Finger grip for a thin steel lever in a locksmith's hand tool. The finger slides the lever lengthwise and swings it sideways through this part.

- Seat: the flat top of a 1 mm thick hard stainless lever, with a 2.6 mm hole in a rounded end 6 mm wide.
- Force: 2 N in any direction along the lever's plane, anywhere up the grip, with wet fingers.
- It must not come off in the field.
- Room above the lever's top: 6 mm. Below its underside: 1 mm.
- Room ahead: another part, level with the grip, comes within 4.3 mm of the hole's centre.
- Quantity: 4,000 a year.

The grip is a small turned part in 304 stainless, which resists wet hands and is soft enough to rivet. It is 6 mm across, the width of the lever's end, so nothing overhangs and 1.3 mm stays free ahead. Its height is 5 mm of the 6 mm allowed.

Twenty-four straight grooves, 0.25 mm deep, run up the side and catch a wet finger. The top edge is chamfered 0.4 mm.

A 2.4 mm spigot passes through the 2.6 mm hole and is riveted over, which needs no thread or loose fastener. It is turned about 2.1 mm long; the surplus forms a head 3.6 mm across and 0.5 mm high, half the room below. With 2 N at the very top the spigot sees 2 × 5/(π × 2.4³/32) = 7 MPa, so its size is set by riveting and not by strength.

The part in OpenSCAD (millimetres):

```openscad
// Knob.

$fn = 96;

ARM_T = 1;
KNOB_D = 6;
KNOB_H = 5;
KNOB_CHAMFER = 0.4;
KNURLS = 24;
KNURL_DEPTH = 0.25;
SPIGOT_D = 2.4;
RIVET_D = 3.6;
RIVET_H = 0.5;
SPIGOT_L = ARM_T + RIVET_H * pow(RIVET_D / SPIGOT_D, 2);  // before riveting
riveted = true;

eps = 0.01;

module body() {
    r = KNOB_D / 2;
    rotate_extrude()
        polygon([
            [0, 0],
            [r, 0],
            [r, KNOB_H - KNOB_CHAMFER],
            [r - KNOB_CHAMFER, KNOB_H],
            [0, KNOB_H]
        ]);
}

// straight knurl
module knurl() {
    for (i = [0 : KNURLS - 1])
        rotate([0, 0, i * 360 / KNURLS])
            translate([KNOB_D / 2, 0, -eps])
                cylinder(r = KNURL_DEPTH, h = KNOB_H + 2 * eps, $fn = 4);
}

// spigot
module spigot() {
    // once riveted, it runs slightly into the rivet head
    length = riveted ? ARM_T + eps : SPIGOT_L;
    translate([0, 0, -length])
        cylinder(d = SPIGOT_D, h = length + eps);
}

module rivet() {
    translate([0, 0, -ARM_T - RIVET_H])
        cylinder(d = RIVET_D, h = RIVET_H);
}

module knob() {
    difference() {
        body();
        knurl();
    }
    spigot();
    if (riveted)
        rivet();
}

knob();
```
